A linear actuator closes each finger of a robot hand through a pair of cranks. They must push the finger shut, yet let it fold away from them when it is struck from behind.

Datum: knuckle axis; x to the fingertip, y to the palm, mm, finger open.

- Turns on a bush journal of Ø3.46, through 85°.
- Carries a Ø1.98 pin at radius 11.6, −124°.
- Pushes the finger's first segment on a face at x=−1.5, between y −5 and −8.
- Axial room: 1.05 per crank. The slit round the hub has its floor 2.95 from the axis.
- Between the pair sits the actuator's rod end. Its Ø5 collar begins 3.0 from the pin's centre and overlaps the cranks' planes.
- Load: 100 N at stall, shared by two.
- 8,000 a year.

At 50 N per crank in a space 1.05 mm wide, a flat plate is the natural answer. I cut it by laser from 1 mm 301 spring stainless and ream both eyes, 3.5 mm for the journal and 2 mm for the pin.

The hub has a radius of 2.75 mm and clears the slit's floor by 0.2 mm. The crank eye's radius is 2.2 mm, so the rod's collar, which starts 3.0 mm out, passes it. A throat between eye and hub lets the collar swing in.

The front edge is straight at x = −1.5 and only touches the segment. Nothing hooks the two together, so a struck finger can leave the crank.

The throat leaves a waist of about 2 mm. It bends under at most 50 N × 6.2 mm over 0.67 mm³, some 460 MPa, which hard-rolled 301 bears with room to spare.

CAD program (CadQuery, mm):

```python
"""Rocker. One of a pair: hub, crank eye, and the face that pushes the first segment shut. The rod end swings into its throat."""

import math
import cadquery as cq


def polar(radius, angle, about=(0, 0)):
    return (about[0] + radius * math.cos(math.radians(angle)), about[1] + radius * math.sin(math.radians(angle)))


PIN_D = 2
BUSH_D = 3.5
KNUCKLE = (0, 0)
CRANK_R = 11.6  # 15.4 of stroke; a stalled servo presses with 10 N at the pad, about 8 N at the ends of the range
CRANK_PIN = polar(CRANK_R, -124)
ROCKER_T, ROCKER_HUB_R, ROCKER_EYE_R, STOP_FACE = 1, 2.75, 2.2, -1.5


def outline(*corners):
    """A plate through corners (x, y) or (x, y, radius)."""
    plate = cq.Workplane("XY").polyline([c[:2] for c in corners]).close().extrude(ROCKER_T)
    for corner in corners:
        if len(corner) == 3:
            middle = (corner[0], corner[1], ROCKER_T / 2)
            plate = plate.edges(cq.selectors.NearestToPointSelector(middle)).fillet(corner[2])
    return plate


def disc(centre, radius):
    return cq.Workplane("XY").moveTo(*centre).circle(radius).extrude(ROCKER_T)


x, y = CRANK_PIN
rocker = (
    outline(polar(ROCKER_EYE_R, -62, CRANK_PIN), (STOP_FACE, y + 0.2, 1), (STOP_FACE, -4.9, 0.3), polar(ROCKER_HUB_R, -49), polar(ROCKER_HUB_R, 171),
            (x + 2.6, y + ROCKER_EYE_R, 1), (x, y + ROCKER_EYE_R))
    .union(disc(KNUCKLE, ROCKER_HUB_R))
    .union(disc(CRANK_PIN, ROCKER_EYE_R))
)
for at, d in ((KNUCKLE, BUSH_D), (CRANK_PIN, PIN_D)):
    rocker = rocker.cut(disc(at, d / 2))

result = rocker
```
